This is the base of a small classroom robot, 3,000 a year: it holds two gearmotors and carries a flat deck bolted on top. Measured from the centre of its top face, x forward and y left, the floor is 57.5 mm down, the motor axis 20 mm down, and the gearbox faces, looking outward, are at y = ±63.5; each has a 7 mm boss and two M2.5 screws 15 mm apart, fore and aft. M3 screws pass at (-32, ±40), (32, ±32), (32, 48) and (14, ±24), and kit parts need an 8 mm hole grid. A hand puts 34 N on the middle, and the tyres, 75 mm across as moulded and centred at y = ±84.5, answer with 17 N each. If the robot pitches forward, this part must reach the floor within 25 degrees, before a sensor 48 mm ahead of the axle.

A folded channel does the job: a flat top for the deck and two side flanges for the motors. I use 1.5 mm aluminium 5052-H32, turret punched, because the top has 131 round holes and one standard tool makes each in a stroke.

The tyres' 17 N at 84.5 mm gives 1,437 N mm at the middle. Nine 4.8 mm holes leave 32.8 mm of the 76 mm length, so the stress is 117 MPa, under the yield of about 160 MPa.

The 4.8 mm holes give M3 screws room to line up with the deck. The screws at x = 14 fall off the grid, so a slot replaces two holes on each side.

Each flange tapers, then runs forward again below 29 mm to a rounded skid that ends 10 mm over the floor. The skid lands at about 22 degrees. A 7.3 mm hole locates each gearbox boss.

CAD program (CadQuery, mm):

```python
"""Chassis."""

import math
import cadquery as cq

SIDES = (-1, 1)  # right, left
GRID = 8
SHEET = 1.5
BEND_R = 1.5
TYRE_D = 75
AXLE_Z = TYRE_D / 2
CHASSIS_Z = AXLE_Z + 20  # its top, on which the deck lies
CHASSIS_L = 76
CHASSIS_W = 130
CHASSIS_HOLE = 4.8
CHASSIS_COLUMNS, CHASSIS_ROWS = 9, 15
FLANGE_STRAIGHT = 4  # from the top down to where the flange starts to taper
FLANGE_TAPER, FLANGE_R = 19, 4  # degrees from upright; corner radius
FLANGE_H = CHASSIS_Z - 10  # the flange ends 10 over the floor
FLANGE_WAIST = 29  # from here down its front edge runs forward again, to a skid that stops a nose dive at 22 degrees
BOSS_HOLE, MOTOR_SCREW_HOLE = 7.3, 2.9
BOARD_SLOT = (3, 1, 2)  # row, from column, to column: the slots for the screws at x = 14
MOTOR_SCREWS = [(side * 7.5, 0) for side in SIDES]


def grid_slot(row, first, last, side):
    """Middle and length between centres of a slot along x."""
    return ((first + last) / 2 * GRID, side * row * GRID), (last - first) * GRID


def chassis_holes():
    row, *columns = BOARD_SLOT
    return [(i * GRID, j * GRID) for i in range(-(CHASSIS_COLUMNS // 2), CHASSIS_COLUMNS // 2 + 1) for j in range(-(CHASSIS_ROWS // 2), CHASSIS_ROWS // 2 + 1) if not (abs(j) == row and i in columns)]


def flange_corners():
    """x and depth below the top of a side flange's corners, from the rear to the front."""
    half, slope = CHASSIS_L / 2, math.tan(math.radians(FLANGE_TAPER))
    heel, waist = (half - slope * (depth - FLANGE_STRAIGHT) for depth in (FLANGE_H, FLANGE_WAIST))
    return [(-half, FLANGE_STRAIGHT), (-heel, FLANGE_H), (half, FLANGE_H), (waist, FLANGE_WAIST), (half, FLANGE_STRAIGHT)]


inside = (
    cq.Workplane(origin=(0, 0, -SHEET - FLANGE_H / 2))
    .box(CHASSIS_L, CHASSIS_W - 2 * SHEET, FLANGE_H)
    .edges("|X and >Z")
    .fillet(BEND_R)
)
flange = (
    cq.Workplane("XZ")
    .polyline([(-CHASSIS_L / 2, SHEET), *[(x, -depth) for x, depth in flange_corners()], (CHASSIS_L / 2, SHEET)])
    .close()
    .pushPoints([(0, AXLE_Z - CHASSIS_Z)])
    .circle(BOSS_HOLE / 2)
    .pushPoints([(x, z + AXLE_Z - CHASSIS_Z) for x, z in MOTOR_SCREWS])
    .circle(MOTOR_SCREW_HOLE / 2)
    .extrude(CHASSIS_W, both=True)
    .edges("|Y and <Z")
    .fillet(FLANGE_R)
)
chassis = (
    cq.Workplane(origin=(0, 0, -FLANGE_H / 2))
    .box(CHASSIS_L, CHASSIS_W, FLANGE_H)
    .edges("|X and >Z")
    .fillet(BEND_R + SHEET)
    .cut(inside)
    .intersect(flange)
    .cut(cq.Workplane().pushPoints(chassis_holes()).circle(CHASSIS_HOLE / 2).extrude(-SHEET))
)
for side in SIDES:
    middle, length = grid_slot(*BOARD_SLOT, side)
    chassis = chassis.cut(cq.Workplane().center(*middle).slot2D(length + CHASSIS_HOLE, CHASSIS_HOLE).extrude(-SHEET))

result = chassis
```
